Rear end plate of a stepper motor, between stator and encoder. z runs rearward from the stator's rear face, y toward the cable outlet.
- Stator: 60 mm square, scalloped corners, bore 38.00; rotor gap 0.07, rotor's end at z = -3.5.
- Bearing 26 x 8 from z = 0, sliding; spring and shim behind it end at z = 9.15. Loads: 17 N radial, 49 N rearward.
- 8 mm shaft passes through.
- Coil ends and wires reach z = 8.4, outside a radius of 19.95 and within an octagon 26.8 from axis to flat.
- Power socket, 10.6 x 4.4, passes at (4.9, 23.8).
- M3 tie bolts from the front at (-16.3, 26.5) and each quarter-turn, tips at z = 8.1. Cover: M3 at (16.3, 26.5) likewise, joint at z = 11.5, octagonal mouth 27.3 from axis to flat.
- Encoder board at z = 15.1: M2.5 at (11.3, ±11.3) and (-11.3, -11.3); reader pegs of 1.98 at (16, ±7.5), 2.4 deep.
- Cable hood on y = 29.3: M2.5 at x = ±12.7, z = 4.8; 2 mm saddle pegs at x = ±5, z = 6.9.
- 30,000 a year.

Two things need accuracy here: the bearing to the stator, and the reader to the bearing. The 37.99 spigot and the 26.01 seat are turned in one chucking, and the two 2 mm peg holes are reamed from that seat. The body is die-cast in A380, with 0.4 mm of stock on the turned faces and the spigot, and 0.3 to 0.8 mm in the drafted seat.

An octagonal room opens to the stator and clears the wire ends by 1.4 mm. The bolts pass outside it, in the ribs, where the tie bolts get 8.1 mm of thread. A 12 x 5.6 window in the floor passes the power socket.

On the rear face a 1.2 mm octagonal lip centres the cover. The board stands on posts milled to one height. Each reader screw shares a long pad with its peg, so both bear on the same metal. The side under the hood is milled flat at 29.3, then drilled for the pegs and tapped.

CAD program (FreeCAD, mm):

```python
"""Rear bell. z counts from the motor's mounting face: the stator's rear face, the brief's z = 0, is at 74.5."""

import FreeCAD as App
import Part
from FreeCAD import Vector
from math import cos, radians, sin, tan

FRAME = 60
LENGTH = 105
SCALLOP = 19.6  # from the axis to the walls of a corner scallop
RIB_R = 3.2
SCALLOP_R = 4
STACK_FROM = 10
SHEET = 0.5
STATOR_SHEETS = 129  # the die counts sheets to a height within 0.25
STACK = STATOR_SHEETS * SHEET
STACK_TO = STACK_FROM + STACK
COVER_FROM = 86
SEAM = 0.5  # chamfer on each side of the cover's joint
BOLT_ALONG, BOLT_OUT = 16.3, 26.5  # a hole in each rib
STOCK = 0.4  # on turned faces
DRAFT_OUT, DRAFT_IN = 1.1, 2.5
POCKET, POCKET_R = 27.3, 5  # octagonal room for the coil ends, axis to flat
REAR_FLOOR, REAR_FILLET = 84.3, 1.2
HUB_FILLET = 0.8
SPIGOT_D, SPIGOT_H = 37.99, 2  # centres the bell on four sheets of the honed stator bore
LEAD_IN = 0.3
SHAFT_HOLE = 11  # 1.5 clear of the shaft all round
LIP, LIP_H = 27.15, 1.2  # octagonal step that centres the cover
POST_AT, POST_D, POST_TOP, POST_THREAD = 11.3, 6, 89.6, 5.5  # posts of the encoder board, with milled tops
DOWEL_AT, DOWEL_HOLE, DOWEL_DEPTH = (16, 7.5), 2, 3  # H7, for the reader's pegs
PHASE_WINDOW = (12, 5.6)  # in the rear bell's floor, for the phase socket
HOOD_SEAT = 29.3  # milled flat under the hood
POLES = 8
POLE_STEP = 360 / POLES
BEARING_D = 26
BEARING_W = 8
SEAT_D = 26.01  # H7, so that the rear bearing slides under its spring
REAR_BEARING = STACK_TO
WAVE_H = 0.65
SHIM_T = 0.5
REAR_SEAT = REAR_BEARING + BEARING_W + WAVE_H + SHIM_T
PHASE_AT = (4.9, 23.8)
HOOD_SCREW_X, HOOD_SCREW_Y = (4.8, 20), 12.7
JAW_X = (4.1, 9.7)
SADDLE_HOLE = 2.05
SADDLE_PEGS = [(sum(JAW_X) / 2, side * 5) for side in (-1, 1)]


def turned(point, angle):
    """A point of the cross-section, turned about the axis."""
    c, s = cos(radians(angle)), sin(radians(angle))
    return (point[0] * c - point[1] * s, point[0] * s + point[1] * c)


TIE_BOLTS = [turned((-BOLT_ALONG, BOLT_OUT), a) for a in range(0, 360, 90)]
COVER_SCREWS = [turned((BOLT_ALONG, BOLT_OUT), a) for a in range(0, 360, 90)]
READER_SCREWS = [(POST_AT, side * POST_AT) for side in (-1, 1)]
DOWELS = [(DOWEL_AT[0], side * DOWEL_AT[1]) for side in (-1, 1)]
BOARD_SCREW = (-POST_AT, -POST_AT)
POSTS = [*READER_SCREWS, BOARD_SCREW]


def edges_at(shape, z):
    return [e for e in shape.Edges if abs(e.CenterOfMass.z - z) < 1e-3]


def rounded(corners, z, inset=0):
    """A closed wire at z with counterclockwise (x, y, radius) corners, moved inwards by inset."""
    points = [Vector(x, y, z) for x, y, _ in corners]
    arcs = []
    for i, (_, _, radius) in enumerate(corners):
        before = (points[i] - points[i - 1]).normalize()
        after = (points[(i + 1) % len(points)] - points[i]).normalize()
        way = 1 if before.cross(after).z > 0 else -1  # -1 in a hollow corner
        middle = (after - before).normalize()
        centre = points[i] + middle * (radius / cos(before.getAngle(after) / 2))
        r = radius - way * inset
        start = centre + Vector(before.y, -before.x, 0) * (way * r)
        end = centre + Vector(after.y, -after.x, 0) * (way * r)
        arcs.append((start, centre - middle * r, end))
    edges = []
    for i, arc in enumerate(arcs):
        edges.append(Part.Arc(*arc).toShape())
        edges.append(Part.LineSegment(arc[2], arcs[(i + 1) % len(arcs)][0]).toShape())
    return Part.Wire(edges)


def tapered(corners, start, end, slope):
    """A prism from start to end that narrows by slope, or widens if slope is negative."""
    inset = abs(end - start) * tan(radians(slope))
    return Part.makeLoft([rounded(corners, start), rounded(corners, end, inset)], True, True)


def frame_outline():
    """The square frame with its four scallops, each between two round ribs."""
    corners = []
    for angle in range(0, 360, 90):
        for x, y, radius in (
            (FRAME / 2, -SCALLOP, RIB_R),
            (FRAME / 2, SCALLOP, RIB_R),
            (SCALLOP, SCALLOP, SCALLOP_R),
        ):
            corners.append((*turned((x, y), angle), radius))
    return corners


def octagon(flat, corner):
    tip = (flat / cos(radians(POLE_STEP / 2)), 0)
    return [(*turned(tip, (i + 0.5) * POLE_STEP), corner) for i in range(POLES)]


def rectangle(centre, length, width, corner):
    x, y = centre
    return [(x + i * length / 2, y + j * width / 2, corner) for i, j in ((-1, -1), (1, -1), (1, 1), (-1, 1))]


def turning(*points):
    """A solid of revolution from (radius, z) points."""
    outline = [Vector(r, 0, z) for r, z in points]
    face = Part.Face(Part.makePolygon(outline + outline[:1]))
    return face.revolve(Vector(0, 0, 0), Vector(0, 0, 1), 360)


def frame_block(start, end):
    """A length of the frame's outline, drafted from start."""
    return tapered(frame_outline(), start, end, DRAFT_OUT)


def room(mouth, floor, radius):
    """The drafted octagonal room of a casting, from its mouth to its filleted floor."""
    space = tapered(octagon(POCKET, POCKET_R), mouth, floor, DRAFT_IN)
    return space.makeFillet(radius, edges_at(space, floor))


def bearing_hub(joint, floor):
    """The hub that stands on the floor of a bell and reaches past its joint face, as cast."""
    way = 1 if joint > floor else -1
    tip = joint + way * (SPIGOT_H + STOCK)
    foot = SPIGOT_D / 2 + STOCK + abs(tip - floor) * tan(radians(DRAFT_OUT + 0.5))
    hub = turning((0, tip), (SPIGOT_D / 2 + STOCK, tip), (foot, floor), (foot + 2, floor), (foot + 2, floor - way), (0, floor - way))
    root = [e for e in hub.Edges if isinstance(e.Curve, Part.Circle) and abs(e.Curve.Radius - foot) < 1e-3]
    return hub.makeFillet(HUB_FILLET, root)


def cored(diameter, mouth, end, slope=DRAFT_IN, corner=0):
    """A pin or boss that narrows from its mouth."""
    height = end - mouth
    pin = Part.makeCone(diameter / 2, diameter / 2 - height * tan(radians(slope)), height, Vector(0, 0, mouth))
    if corner:
        pin = pin.makeFillet(corner, edges_at(pin, end))
    return pin


def joint_cut(joint, way):
    """What the lathe takes from a bell's joint face round its spigot; way points to the stack."""
    r, tip, clear = SPIGOT_D / 2, joint + way * SPIGOT_H, joint + way * 3
    return turning((FRAME, joint), (r, joint), (r, tip - way * LEAD_IN), (r - LEAD_IN, tip), (0, tip), (0, clear), (FRAME, clear))


def seat_mouth(tip, way):
    return [(0, tip), (SEAT_D / 2 + LEAD_IN, tip), (SEAT_D / 2, tip - way * LEAD_IN)]


def hood_seat_cut(screw_x):
    """The flat under the hood, and the two tapped holes of one pair of its screws."""
    cuts = [Part.makeBox(FRAME, 2, LENGTH, Vector(-FRAME / 2, HOOD_SEAT, STACK_FROM))]
    for side in (-1, 1):
        at = Vector(side * HOOD_SCREW_Y, HOOD_SEAT, STACK_TO + screw_x)
        cuts.append(Part.makeCylinder(2.5 / 2, 7, at, Vector(0, -1, 0)))  # M2.5, into the room
    return cuts


def slot(start, end, radius, z):
    a, b = Vector(*start, z), Vector(*end, z)
    along = (b - a).normalize() * radius
    side = Vector(-along.y, along.x, 0)
    return Part.Wire([
        Part.Arc(a + side, a - along, a - side).toShape(),
        Part.LineSegment(a - side, b - side).toShape(),
        Part.Arc(b - side, b + along, b + side).toShape(),
        Part.LineSegment(b + side, a + side).toShape(),
    ])


def reader_feet(width, start, end):
    """Two pads, each from a screw of the reader to a peg."""
    inset = (end - start) * tan(radians(DRAFT_IN))
    return [
        Part.makeLoft([slot(screw, peg, width / 2, start), slot(screw, peg, width / 2 - inset, end)], True, True)
        for screw, peg in zip(READER_SCREWS, DOWELS)
    ]


def rear_bell_skin():
    """The outside of the rear casting: frame, the cover's lip with a gap for the phase socket, and the encoder's posts."""
    top = COVER_FROM + LIP_H
    block = frame_block(STACK_TO - STOCK, COVER_FROM)
    block = block.makeChamfer(SEAM, edges_at(block, COVER_FROM))

    lip = tapered(octagon(LIP, POCKET_R), COVER_FROM, top, 10)
    gap_at = (PHASE_AT[0], PHASE_AT[1] + PHASE_WINDOW[1] / 2)
    gap = rectangle(gap_at, PHASE_WINDOW[0] + 0.4, 2 * PHASE_WINDOW[1] + 0.4, 1)
    lip = lip.cut(tapered(gap, COVER_FROM, top, -10))

    post = cored(POST_D + 0.3, top, POST_TOP + STOCK).translated(Vector(*BOARD_SCREW, 0))
    feet = reader_feet(POST_D + 0.3, top, POST_TOP + STOCK)
    skin = block.fuse(lip).removeSplitter()
    skin = skin.multiFuse([post, *feet]).removeSplitter()

    deck = [f for f in skin.Faces if isinstance(f.Surface, Part.Plane) and abs(f.CenterOfMass.z - top) < 1e-3][0]
    roots = [e for w in deck.Wires if not w.isSame(deck.OuterWire) for e in w.Edges]
    return skin.makeFillet(HUB_FILLET, roots)


def rear_bell_casting():
    casting = rear_bell_skin().cut(room(STACK_TO - STOCK, REAR_FLOOR, REAR_FILLET))
    casting = casting.fuse(bearing_hub(STACK_TO, REAR_FLOOR)).removeSplitter()
    casting = casting.cut(cored(BEARING_D - 0.6, STACK_TO - SPIGOT_H - STOCK, REAR_SEAT - STOCK, corner=0.6))
    window = rectangle(PHASE_AT, *PHASE_WINDOW, 1)
    return casting.cut(tapered(window, COVER_FROM, REAR_FLOOR - REAR_FILLET, -DRAFT_IN))


def hole(point, radius, top, depth):
    return Part.makeCylinder(radius, depth, Vector(*point, top - depth))


part = rear_bell_casting()
part = part.cut(joint_cut(STACK_TO, -1))
part = part.cut(turning(*seat_mouth(STACK_TO - SPIGOT_H, -1), (SEAT_D / 2, REAR_SEAT), (0, REAR_SEAT)))
part = part.cut(Part.makeBox(FRAME, FRAME, 5, Vector(-FRAME / 2, -FRAME / 2, POST_TOP)))
for cutter in hood_seat_cut(HOOD_SCREW_X[0]):
    part = part.cut(cutter)

holes = [
    Part.makeCylinder(SADDLE_HOLE / 2, 3, Vector(y, HOOD_SEAT, STACK_TO + x), Vector(0, -1, 0))
    for x, y in SADDLE_PEGS
]
holes.append(hole((0, 0), SHAFT_HOLE / 2, COVER_FROM + LIP_H, LIP_H + 4))
for point in TIE_BOLTS + COVER_SCREWS:
    holes.append(hole(point, 3 / 2, COVER_FROM + LIP_H, 15))  # M3, through
for point in POSTS:
    holes.append(hole(point, 2.5 / 2, POST_TOP, POST_THREAD))  # M2.5
for point in DOWELS:
    holes.append(hole(point, DOWEL_HOLE / 2, POST_TOP, DOWEL_DEPTH))
    holes.append(Part.makeCone(DOWEL_HOLE / 2, DOWEL_HOLE / 2 + LEAD_IN, LEAD_IN, Vector(*point, POST_TOP - LEAD_IN)))
for cutter in holes:
    part = part.cut(cutter)

result = part.removeSplitter()
Part.show(result)
```
